- The flexible gear of a strain wave reducer, ratio 80: a cam bends it while it carries 52 N m rated, 191 N m momentary.
- Heights run forward from the reducer's rear face.
- Wave bearing inside: 49 mm, from 24 to 32 mm, balls at 28 mm. It moves the wall 0.3 mm out at two places and 0.3 mm in between, at up to 6,500 rpm.
- Internal gear outside: 162 gaps, 50.6 mm tip circle, 51.6 mm root circle, 23 to 33.5 mm.
- Fixed end: clamped between faces at 4.5 and 7.5 mm, in a 90 H6 bore, with clear space inside 72 mm. M3 on an 84 mm circle: 12 bolts from 15°, four screws from 0°. A 74 × 1.5 mm O-ring bears on each side.
- Around the barrel: a 52 mm bore from 8.5 to 22 mm. Inside it: a 46 mm hub up to 15.5 mm.
- Finest hob: module 0.3. 5,000 a year.

Ratio 80 against 162 gaps gives 160 teeth, as 160 / (162 − 160) = 80. Module 0.3 with a large profile shift puts their roots at 49.8 mm, outside the 49 mm bore. The tips are ground to 50.7 mm.

The wall must bend twice a turn and still carry torque. At 0.3 mm its shear is 52,000 / (2π × 24.65² × 0.3) = 45 MPa rated and 167 MPa momentary. A quench would warp it, so it is turned from 42CrMo4 hollow bar already tempered to 36 to 40 HRC. The bore is ground while the wall is thick; outside and teeth follow on a mandrel.

The barrel turns outward into a diaphragm that thins from 0.3 to 0.2 mm, as shear falls with radius. Radii of 1.0 and 1.3 mm keep the knee's wall even.

The bent barrel cones and lifts its open end too far. From the balls to that end the tooth gaps therefore sink by 0.07 mm. A ramp from 21 to 23 mm lets the gaps run out.

The part in CadQuery (millimetres):

```python
"""Flexspline. Drawn round, as it is made. The wave bearing presses its toothed end into an oval, CAM_RISE out at two places
(in mesh) and CAM_RISE in between them (clear of the circular spline)"""

import math
import cadquery as cq

RIM_Z = 4.5  # rear cover | flexspline rim
RING_Z = 7.5  # flexspline rim | outer ring
RING_D = 90.0  # the H6 bore; the rim that centres in it is held to 89.99 to 90.00
SMALL_EDGE = 0.2
LEAD_IN = 0.3
PILOT_PLAY = 0.01
REAR_PCD, REAR_BOLTS = 84.0, 12
BOLT_HOLE_D = 3.5
REAR_BOLT_ANGLE = 180 / REAR_BOLTS
SCREWS = 4
SCREW_HOLE_D = 3.4
MODULE, PRESSURE_ANGLE, PROFILE_SHIFT = 0.3, 14.5, 4.25  # steep flanks, so that three teeth in ten share the load
FLEX_TEETH = 160
CAM_RISE = MODULE
TOOTH_Z, BALL_Z, FLEX_END_Z = 23.0, 28.0, 33.0
FLEX_ROOT_D = MODULE * (FLEX_TEETH - 2.5 + 2 * PROFILE_SHIFT)
FLEX_TIP_D = 50.7
LEAD_RELIEF = CAM_RISE * (FLEX_END_Z - BALL_Z) / (BALL_Z - RING_Z)
BARREL_BORE_D, FLEX_WALL = 49.0, 0.3
BARREL_D = BARREL_BORE_D + 2 * FLEX_WALL
RIM_BORE_D = 72.0
DIAPHRAGM_RIM_WALL = 0.2
DIAPHRAGM_KNEE_Z, DIAPHRAGM_RIM_Z = RING_Z - FLEX_WALL, RING_Z - DIAPHRAGM_RIM_WALL
KNEE_R, RIM_FILLET = 1.0, 1.2
RAMP_Z = TOOTH_Z - 2


def half_section(*corners):
    """The outline that a round piece is revolved from; corners are (diameter, height)."""
    return cq.Workplane("XZ").polyline([(d / 2, z) for d, z in corners]).close()


def rims(piece, *corners):
    """The circular edges of a piece at these (diameter, height)."""
    return piece.edges("%CIRCLE").filter(
        lambda e: any(abs(2 * e.radius() - d) < 1e-4 and abs(e.Center().z - z) < 1e-4 for d, z in corners)
    )


def polar(radius, angle):
    return radius * math.cos(math.radians(angle)), radius * math.sin(math.radians(angle))


def tooth_width(d):
    """Width of the flexspline's shifted involute tooth at a diameter."""
    pressure = math.radians(PRESSURE_ANGLE)
    there = math.acos(MODULE * FLEX_TEETH * math.cos(pressure) / d)
    at_pitch = (math.pi / 2 + 2 * PROFILE_SHIFT * math.tan(pressure)) / FLEX_TEETH
    return d * (at_pitch + math.tan(pressure) - pressure - math.tan(there) + there)


def flex_gap():
    """One gap between the flexspline's teeth, on X: straight up to the balls, then sinking toward the open end."""
    root, tip = (polar(d / 2, 180 / FLEX_TEETH - math.degrees(tooth_width(d) / d)) for d in (FLEX_ROOT_D, FLEX_TIP_D))
    flank = [root, tuple(t + (t - r) / 3 for r, t in zip(root, tip))]  # runs out past the tip
    sinking = cq.Vector(-LEAD_RELIEF, 0, FLEX_END_Z - BALL_Z)
    straight = (
        cq.Workplane("XY", origin=(0, 0, BALL_Z))
        .polyline([(x, -y) for x, y in flank] + flank[::-1])
        .close()
        .extrude(RAMP_Z - BALL_Z)
    )
    section = straight.faces(">Z").val()
    sunk = cq.Solid.extrudeLinear(section, sinking.normalized() * (sinking.Length + 1))
    return straight.union(cq.Workplane(obj=sunk))


outside, gap = RING_D - PILOT_PLAY, flex_gap().val()
flex = half_section(
    (RIM_BORE_D, RIM_Z), (outside, RIM_Z), (outside, RING_Z), (BARREL_D, RING_Z), (BARREL_D, RAMP_Z), (FLEX_TIP_D, TOOTH_Z),
    (FLEX_TIP_D, FLEX_END_Z), (BARREL_BORE_D, FLEX_END_Z), (BARREL_BORE_D, DIAPHRAGM_KNEE_Z), (RIM_BORE_D, DIAPHRAGM_RIM_Z),
).revolve(360, (0, 0, 0), (0, 1, 0))
flex = rims(flex, (BARREL_D, RING_Z)).fillet(KNEE_R)
flex = rims(flex, (BARREL_BORE_D, DIAPHRAGM_KNEE_Z)).fillet(KNEE_R + FLEX_WALL)
flex = rims(flex, (RIM_BORE_D, DIAPHRAGM_RIM_Z)).fillet(RIM_FILLET)
flex = rims(flex, (outside, RIM_Z), (outside, RING_Z), (RIM_BORE_D, RIM_Z)).chamfer(LEAD_IN)
flex = rims(flex, (FLEX_TIP_D, FLEX_END_Z), (BARREL_BORE_D, FLEX_END_Z)).chamfer(SMALL_EDGE)

ring_face = cq.Workplane("XY", origin=(0, 0, RING_Z))
flex = flex.copyWorkplane(ring_face).polarArray(REAR_PCD / 2, REAR_BOLT_ANGLE, 360, REAR_BOLTS).hole(BOLT_HOLE_D)
flex = flex.copyWorkplane(ring_face).polarArray(REAR_PCD / 2, 0, 360, SCREWS).hole(SCREW_HOLE_D)

gaps = [gap.rotate((0, 0, 0), (0, 0, 1), (k + 0.5) * 360 / FLEX_TEETH) for k in range(FLEX_TEETH)]
result = flex.cut(cq.Workplane("XY").newObject(gaps))
```
